Please design the moving contact blade for our 1250 A switch. Eight blades side by side bridge the two fixed terminals of a pole, and we need 19,200 a year.

The blades work in pairs that lie edge to edge, one on each side of a plane through the rotor's axis. In the rotor each has a slot 5.1 mm wide, which reaches 12.1 mm from that plane and widens to a pocket of 14.1 mm radius round the axis. A coil spring 14 mm across stands on the axis and bears on both blades of a pair. The net force on a pair is 73 N for the inner ones and 45 N for the outer ones.

The terminals' tongues start 46 mm from the axis and are 15 mm thick in the direction of swing. Steel arc plates begin at 58 mm. The blades strike the tongues at about 1.6 m/s and slide on to shut. A fault can peak at 52 kA for the whole pole.

A blade carries 1250 / 8 = 156 A and has to touch well at both ends under a modest spring. An inner contact gets 73 / 4 = 18 N, an outer one 45 / 4 = 11 N.

That is why each pair is split down the middle: each blade finds its own seat on the tongues, and one spring still presses both. The cut leaves 0.2 mm between them.

The blade is 110 mm long, so it overlaps each tongue by 9 mm and stays nearly 3 mm clear of the arc plates. At 11.9 x 4 mm it carries 156 / 47.6 = 3.3 A/mm². The half-round boss of 14 mm radius sits in the rotor's pocket and keeps the blade from sliding out lengthwise.

A flat outline and 19,200 a year call for blanking from strip. Hard copper stands the blows at the tongues. The barrel rounds the edges, which would otherwise scrape the tongues, and silver plating keeps the contact resistance low.

The part in build123d (millimetres):

```python
"""Blade. One of a pair; each finds its own seat on the tongues, and the springs bear on both."""

from build123d import *

BLADE_L, BLADE_W, BLADE_T, BLADE_BOSS, BLADE_GAP = 110, 24, 4, 28, 0.2  # widths are those of a pair, which lies edge to edge


def oblong(x0, x1, y0, y1, radius=0):
    with BuildSketch() as shape:
        with Locations(((x0 + x1) / 2, (y0 + y1) / 2)):
            Rectangle(abs(x1 - x0), abs(y1 - y0))
        if radius:
            fillet(shape.vertices(), radius)
    return shape.sketch


def cut(shapes):
    add(shapes, mode=Mode.SUBTRACT)


def blade_outline(play=0):
    with BuildSketch() as outline:
        RectangleRounded(BLADE_W + 2 * play, BLADE_L, 8)
        Circle(BLADE_BOSS / 2 + play)  # locates it in the rotor
        fillet([v for v in vertices() if 1 < abs(v.Y) < BLADE_BOSS / 2], 5 - play)
    return outline.sketch


with BuildPart() as blade:
    with BuildSketch():
        add(blade_outline())
        cut(oblong(-BLADE_W, BLADE_GAP / 2, -BLADE_L, BLADE_L))
        fillet(vertices().group_by(Axis.X)[0], BLADE_T / 2)
    extrude(amount=BLADE_T / 2, both=True)

result = blade.part
```
